Datum: centre of the swashplate bearing, z along the rotor axis.
- Job: the turning half of a swashplate, passing its tilt to one pitch link.
- Sits on the outer ring of a 45 × 58 × 7 bearing, centred on z = 0.
- Pitch link: its ball centre is at y = -38, x = 0, z = 0. The ball has spacers, 8 mm wide in all along x, and is held by an M3 screw along x.
- Link force is about 29 N, up and down once a turn; the link also drags this part round at 3,200 rpm, so balance matters.
- Tilts 8.5° at most.
- Non-turning arms lie below z = -8. Tilted, the part rises into an opening of radius 47 mm.
- Spray and dust.
- 150 a year.

With 29 N to carry, stiffness round the bearing and balance decide this part, not strength. I mill it from 7075 plate, 8 mm thick.

The seat is bored 58.03 mm for retaining compound and is 7 mm deep. The last millimetre stays as a lip, so the bearing has a shoulder to go home against. The wall round it is 2 mm.

A lug 8 mm wide reaches out to y = -42, and its face at x = 4 meets the ball's spacer. The M3 thread runs through its full width. Opposite stands a second lug, 16 mm wide and equally long. It is heavier on purpose: it balances the first lug together with the ball and screw. Both stay within 44 mm of the axis, so they clear the opening. The roots are rounded to 2.5 mm, and the part is anodised.

The model, in CadQuery:

```python
"""Follower ring. The ring that turns with the lower rotor."""

import cadquery as cq

BOND = 0.03
SWASH_BEARING = (45, 58, 7)  # bearing 6809
FOLLOWER_R = 31
LINK_SWASH_Y = 38
LUG_W = 8
BALL_HALF = 4

SWASH_HALF = SWASH_BEARING[2] / 2
HEIGHT = 2 * SWASH_HALF + 1

base = cq.Workplane("XY", origin=(0, 0, -SWASH_HALF))

lug = (
    base.center(BALL_HALF + LUG_W / 2, -LINK_SWASH_Y / 2 - 2)
    .rect(LUG_W, LINK_SWASH_Y + 4)
    .extrude(HEIGHT)
    .edges("|Z")
    .fillet(1)
)

counterweight = (
    base.center(-2, LINK_SWASH_Y / 2 + 2)
    .rect(2 * LUG_W, LINK_SWASH_Y + 4)
    .extrude(HEIGHT)
    .edges("|Z")
    .fillet(3)
)

# the corners where the lug and the counterweight leave the ring
corners = cq.selectors.BoxSelector(
    (-2 * LUG_W, -FOLLOWER_R - 1, -HEIGHT), (2 * LUG_W, FOLLOWER_R + 1, HEIGHT)
)

ring = (
    base.circle(FOLLOWER_R)
    .extrude(HEIGHT)
    .union(lug)
    .union(counterweight)
    .edges("|Z")
    .edges(corners)
    .fillet(2.5)
)

ring = ring.cut(base.circle(SWASH_BEARING[1] / 2 - 1.5).extrude(HEIGHT))
ring = ring.cut(base.circle((SWASH_BEARING[1] + BOND) / 2).extrude(2 * SWASH_HALF))

follower_thread = (
    cq.Workplane("YZ", origin=(BALL_HALF, -LINK_SWASH_Y, 0))
    .circle(3 / 2)
    .extrude(LUG_W)
)

result = ring.cut(follower_thread)
```
